The upper link of a parallelogram arm ends in a cross sleeve, and a stub axle at each end of the sleeve joins it to the elbow carrier.
- Sleeve: 47.6 mm outside, bored 30.015 mm, 42 mm deep, with a 1 mm chamfer at the mouth. Measure from its end face.
- Bearing: 21306, 30 x 72 x 19 mm, its inner ring from 4.1 to 23.1 mm.
- A 0.6 mm shield and a 0.5 mm shim lie against the ring's inner side and need a shoulder.
- The carrier's cheek is already in place 1 mm beyond the sleeve, so the axle must enter from outside through its 82 mm hole.
- Load: up to 25 kN across the bearing's middle, reversing as the arm swings.
- No play is allowed in the sleeve.
- 160 a year.

Because the carrier is in place first, the axle can't be part of the sleeve; it is a separate pin pressed in through the cheek's hole.

The pressed length is 38 mm at 30.065 mm, an interference of 0.05 mm in the sleeve, and stops short of the bore's bottom. A 41.3 mm collar, 3 mm thick, lands on the sleeve's face. It sets the depth and gives the shield and shim their shoulder. The bearing journal beyond is 30.015 mm and ends flush with the ring.

The worst corner is at the sleeve's mouth, 13.6 mm from the bearing's middle: 25 kN x 13.6 mm = 340 N m, over 2,670 mm³ gives 127 MPa. It reverses at a corner beside a press fit, so I use 42CrMo4 rather than plain steel. That alone is not enough: quenched and tempered to 1,000 MPa, a turned pin of this size endures about 310 MPa reversed, and a sharp corner would divide that by at least 2.7, which leaves 115 MPa against the 127: the pin could crack under its collar. So that corner has a 0.8 mm radius, which clears the sleeve's chamfer and lowers the factor to about 2: 155 MPa. The radius ends 0.8 mm inside the sleeve's mouth, where 25 kN x 14.4 mm = 360 N m gives 135 MPa, a margin of only 1.15. The collar's other corner, under the shield, would be too weak if it were sharp: 25 kN x 10.6 mm = 265 N m gives 100 MPa, and 115 MPa is at best a margin of 1.15. It has an undercut of 0.6 mm radius, 0.3 mm into the journal and 0.2 mm into the collar, so that the shield still lies flat: 106 MPa against 141, a margin of 1.3. The press fit has an edge of its own, 1 mm inside the mouth, behind the chamfer: 25 kN x 14.6 mm = 365 N m, 137 MPa. There the fit divides a smooth pin's 430 MPa by about 2.7: 159 MPa, a margin of only 1.16. So the first 5 mm of the pressed length, next to the collar, are also rolled, radius included, which adds at least a third: 212 MPa at the fit's edge and 207 MPa in the radius, a margin of 1.5 at both. The pin is turned in two set-ups, and rolled in the one that turns the pressed length.

The part in build123d (millimetres):

```python
"""Upper pin. z = 0 where its collar meets the sleeve."""

import math
from build123d import *

def outline(corners):
    """A face through corners (x, y) or (x, y, radius)."""
    spots, ends, edges = [Vector(*c[:2]) for c in corners], [], []
    for k, corner in enumerate(corners):
        here, r = spots[k], corner[2] if len(corner) > 2 else 0
        u, v = (spots[k - 1] - here).normalized(), (spots[(k + 1) % len(spots)] - here).normalized()
        half = math.radians(u.get_angle(v)) / 2
        ends.append((here + u * (r / math.tan(half)), here + (u + v).normalized() * (r / math.sin(half) - r), here + v * (r / math.tan(half))) if r else (here,))
    for this, following in zip(ends, ends[1:] + ends[:1]):
        if len(this) == 3:
            edges.append(Edge.make_three_point_arc(*this))
        if (following[0] - this[-1]).length > 1e-6:
            edges.append(Edge.make_line(this[-1], following[0]))
    return Face(Wire(edges))


def turn(profile, on=Plane.XY, mode=Mode.ADD):
    """Revolves corners (diameter, z), (diameter, z, chamfer) or (diameter, z, 0, fillet) about the plane's normal."""
    spots, corners = [Vector(p[0] / 2, p[1]) for p in profile], []
    for k, p in enumerate(profile):
        beside = (spots[k - 1], spots[(k + 1) % len(spots)]) if len(p) == 3 else ()
        corners += [tuple(spots[k] + (q - spots[k]).normalized() * p[2])[:2] for q in beside] or [(p[0] / 2, p[1], *p[3:])]
    revolve(on.location * (Plane.XZ * outline(corners)), Axis(on.origin, on.z_dir), mode=mode)


PRESS = 0.05
B21306 = (30, 72, 19)
JOURNAL = B21306[0] + 0.015
SHIM_T = 0.5  # chosen from a set, to leave each axle 0.2 of end float
SHIELD_T = 0.61
SLEEVE_HALF = 85
PIN_COLLAR = 3
UPPER_BEARING_Y = SLEEVE_HALF + PIN_COLLAR + SHIELD_T + SHIM_T

CORNER_R = 0.8  # clears the sleeve's chamfer; rolled, with the pressed length down to z = -5

end = UPPER_BEARING_Y + B21306[2] - SLEEVE_HALF
# 0.3 into the journal and 0.2 into the collar; it ends under the bearing ring's own chamfer
undercut = [(33, PIN_COLLAR), (31, PIN_COLLAR - 0.2), (JOURNAL - 0.6, PIN_COLLAR - 0.2, 0, 0.6), (JOURNAL - 0.6, PIN_COLLAR + 0.9), (JOURNAL, PIN_COLLAR + 2)]
with BuildPart() as p:
    turn([(0, -38), (JOURNAL + PRESS, -38, 1), (JOURNAL + PRESS, 0, 0, CORNER_R), (41.275, 0), (41.275, PIN_COLLAR), *undercut, (JOURNAL, end, 1), (0, end)])

result = p.part
```
